Two studs hold each hot sealing bar of a packer through a pad of insulating laminate. The laminate softens and shrinks with age, so the studs must not be tightened on it. This part takes their clamping force past the pad.

- The bar is aluminium, at up to 200 °C, with M5 threads in its back.
- The pad lies on the bar's back and is 10 mm thick. Its holes are drilled to suit this part.
- The stud has a 5 mm thread and, behind it, a shoulder 8 mm across that bears on this part with 2 kN.
- A spring, 13 mm outside and 9.4 mm inside, or a spacer of 13 mm, surrounds the stud and presses toward the pad with about 100 N. It needs a hard seat.
- The pad must be held on the bar, but not crushed.
- As little heat as possible should reach the stud.
- 2000 a year.

The clamping force needs a steel path as long as the pad is thick, and the spring needs a seat wider than that path. So this is a tube with a flange, turned and parted off bar in one piece.

The tube is 10 mm long, 8 mm outside and 5.2 mm inside. Its section of 29 mm² carries 2 kN at 69 N/mm². The flange is 13 mm across, the same as the spring, and 1.5 mm thick. It lies on the pad and keeps it in place, while the tube stands on the bar and takes the stud's force.

I choose 304 because it conducts heat about a third as well as carbon steel and doesn't rust at 200 °C. A thicker tube would only carry more heat to the stud.

The model, in CadQuery:

```python
"""Bar sleeve."""

import cadquery as cq

FLANGE_D = 13
FLANGE_T = 1.5
BAR_PAD_T = 10
BAR_SLEEVE = (5.2, 8, BAR_PAD_T)


def sleeve(bore, d, length, z0=0):
    return (
        cq.Workplane("XY", origin=(0, 0, z0))
        .circle(d / 2)
        .circle(bore / 2)
        .extrude(length)
    )


def flanged_sleeve(bore, d, length):
    """Hangs under z = 0, on which a stud's shoulder bears."""
    flange = sleeve(bore, FLANGE_D, FLANGE_T, -FLANGE_T)
    return flange.union(sleeve(bore, d, length, -FLANGE_T - length))


result = flanged_sleeve(*BAR_SLEEVE)
```
